A steel hat beam in a delivery robot carries a mast on its overhanging front end. The hat is open below and twists when someone pushes the mast sideways. Find the part that stops this.

Datum: the line of two M5 screws that hold the beam's feet to the front post, at x = ±97; y runs forward. The beam is 3 mm thick, 43 mm high and 160 mm wide inside, with feet out to x = ±106. The mast's axis is at y = 117. A cross plate, welded under the beam, has its rear face at y = 116. Behind y = -13 the beam's top has a large window.

The worst push is 100 N at 1.5 m above the feet, so 150 N m of twist. The post's height can be set to suit you. Indoors; 300 machines a year; the beam is welded and then coated.

An open section resists twist only through its sheet thickness. Closed below, the same hat becomes a box, so the part is a flat plate welded under the feet.

The box encloses about 163 x 45 mm. The twist gives a shear flow of 150,000 / (2 x 7,400) = 10 N/mm, or 5 MPa in 2 mm of sheet. Strength would allow less, but 2 mm welds well to the 3 mm beam.

The plate is 212 mm wide, flush with the feet's edges, and 136 mm long. It starts 20 mm behind the post's screws, so that they clamp it, and ends against the cross plate just short of the mast's axis. It therefore spans the overhang from the post to the mast, where the beam's top is almost unbroken.

It is laser-cut from S235, with two 6.6 mm holes for the M5 screws and 3 mm corners, and is powder-coated with the beam.

The part in build123d (millimetres):

```python
"""Beam sole: y runs forward, with the post's screws at y = 208; z = 0 is the underside of the beam's feet."""

from build123d import *

SHEET = 2
BEAM_HALF = 83
BEAM_FOOT = 23
SOLE_Y = 188
LEDGE_SCREWS, POST_SCREWS = [[(x, y) for x in (-97, 97) for y in rows] for rows in ((-92, 92), (208,))]
BEARER_Y = 324
CLEAR = {3: 3.4, 4: 4.5, 5: 5.5, 6: 6.6, 8: 9}
CUT = Mode.SUBTRACT


def drill(places, d, reach=8):
    """Holes along each place's z, reaching that far to both sides."""
    with Locations(*places):
        Cylinder(d / 2, 2 * reach, mode=CUT)


with BuildPart() as sole:
    with BuildSketch():
        with Locations((0, SOLE_Y)):
            RectangleRounded(2 * (BEAM_HALF + BEAM_FOOT), BEARER_Y - SOLE_Y, 3, align=(Align.CENTER, Align.MIN))
    extrude(amount=-SHEET)
    drill(POST_SCREWS, CLEAR[6])

result = sole.part
```
